- Ceiling of a refrigerator's cold room, at -2 to 16 °C, wiped with detergent and 70% ethanol. Foam is bonded to its upper side.
- Datum: x from the middle, y from the door's sealing face, heights from the ceiling's inner face.
- The wall below is 0.6 mm stainless sheet, 630.2 mm wide outside, with its back at y = 865.6 and rear corners of 20.6 mm outside radius. Its top edge is 16 mm down. The joint must be watertight.
- At the front, a plastic frame with square corners grips the edge between y = 2 and 12.
- Air rises through a 126 x 134 mm shaft at (0, 636) and returns through a 390 x 18 mm duct at (0, 850).
- A probe sleeve of 14.4 mm passes at (-270, 150).
- Four M4 studs at x = ±280, y = 464.7 and 804.7 hold a cover with its fan, about 2.5 kg. Each is clinched into a 50 mm round pad of 1.5 mm stainless sheet, which is welded to the ceiling's upper side.
- Quantity: 1,500 a year.

Wiping calls for rounded edges, and ethanol rules out a plastic that cracks under stress. I press the ceiling from 0.6 mm stainless 304. Folding would not do: in the rear corners a 15 mm cove meets the wall's upright radius, and that surface curves both ways.

The rim is 26 mm high. The wall ends 16 mm down, so the rim laps 10 mm over its outside, which gives a seam welder a flat track.

The front frame has square corners, into which a 15 mm cove would not fit. From 45 mm to 12 mm behind the sealing face the cove therefore runs out to a 2 mm radius.

The intake is one window of 126 x 134 mm. The return is 32 slots of 10 x 18 mm at 12 mm pitch. The 2 mm webs between them tie the rear rim to the flat sheet; one long window would leave it hanging from its ends. The sleeve gets a 15 mm hole, the studs 4 mm holes.

CAD program (build123d, mm):

```python
"""Liner ceiling. As it lies in the press; it is turned over about y."""

from build123d import *

WIDTH = 787
HALF = WIDTH / 2
ROOF = 1853
LINER = 0.6
STOUT = 1.5
RIM = 38
LAP = 20
BREAKER_W, BREAKER_T, BREAKER_D = 42.5, 1.5, 12
LINER_X = HALF - RIM - BREAKER_W + BREAKER_T
PAN_X = LINER_X + LINER  # the floor and ceiling pans lap outside the liner's wall
CEILING = ROOF - HALF + PAN_X
LINER_FRONT, LINER_BACK = 2, 865
LINER_R = 20
COVE = 15
LINER_HEAD = CEILING - 16
SEAM_LAP, MOUTH_R, RUN_OUT = 10, 2, 45  # the coves run out into the breaker's corners
CEILING_RIM = CEILING - LINER_HEAD + SEAM_LAP
ROOM_H = 60
PORT_AT = (-270, 150)
PORT_D = 12
GUIDE_D = 25 + LINER
GUIDE_Y = LINER_BACK - GUIDE_D
COVER_FRONT = 430
COVER_Y, COVER_STUDS = (COVER_FRONT + GUIDE_Y) / 2, (560, 340)
SHAFT, SHAFT_Y, OUTLET, OUTLET_Y, OUTLET_SLOTS, OUTLET_PITCH = (126, 134), 636, (390, 18), 850, 32, 12
SIDES = (-1, 1)


def grid(dx, dy, x=0, y=0):
    return [(x + i * dx / 2, y + j * dy / 2) for i in SIDES for j in SIDES]


CEILING_WINDOWS = [((0, SHAFT_Y), SHAFT, 4), *[((OUTLET_PITCH * (k - (OUTLET_SLOTS - 1) / 2), OUTLET_Y), (10, OUTLET[1]), 1) for k in range(OUTLET_SLOTS)]]
CEILING_HOLES = [((-PORT_AT[0], PORT_AT[1]), PORT_D + 2 * STOUT), *[(at, 4) for at in grid(*COVER_STUDS, y=COVER_Y)]]


def liner_plan(grow, back=LINER_BACK):
    """The inside of a pan's rim, larger by grow; it runs on past the front."""
    with BuildSketch() as plan:
        with Locations((0, -LAP)):
            Rectangle(2 * (PAN_X + grow), LAP + back + LINER + grow, align=(Align.CENTER, Align.MIN))
        fillet(plan.vertices().group_by(Axis.Y)[-1], LINER_R + LINER + grow)
    return plan.sketch


def coved_room(cove, grow, back=LINER_BACK):
    """The room in a pan on z = 0, larger by grow. Toward the open front its cove runs out to a small radius."""
    with BuildPart() as part:
        extrude(Plane.XY.offset(-grow) * liner_plan(grow, back), ROOM_H)
        fillet(part.edges().group_by(Axis.Z)[0].sort_by(Axis.Y)[1:], cove + grow)
        split(bisect_by=Plane.XZ.offset(-RUN_OUT), keep=Keep.BOTTOM)
        for y, radius in ((RUN_OUT, cove), (BREAKER_D, MOUTH_R), (-LAP, MOUTH_R)):
            with BuildSketch(Plane.XZ.offset(-y)) as section, Locations((0, -grow)):
                Rectangle(2 * (PAN_X + grow), ROOM_H, align=(Align.CENTER, Align.MIN))
                fillet(section.vertices().group_by(Axis.Y)[0], radius + grow)
        loft(ruled=True)
    return part.part


def ceiling_room(grow):
    return coved_room(COVE, grow)


def pressed(room, rim):
    """The sheet round a room, trimmed at the front and at the rim's height."""
    with BuildPart() as part:
        add(room(LINER))
        split(bisect_by=Plane.XY.offset(rim), keep=Keep.BOTTOM)
        split(bisect_by=Plane.XZ.offset(-LINER_FRONT - 1), keep=Keep.BOTTOM)
        add(room(0), mode=Mode.SUBTRACT)
    return part.part


with BuildPart() as part:
    add(pressed(ceiling_room, CEILING_RIM))
    with BuildSketch():
        for at, size, radius in CEILING_WINDOWS:
            with Locations(at):
                RectangleRounded(*size, radius)
        for at, d in CEILING_HOLES:
            with Locations(at):
                Circle(d / 2)
    extrude(amount=COVE, both=True, mode=Mode.SUBTRACT)

result = part.part
```
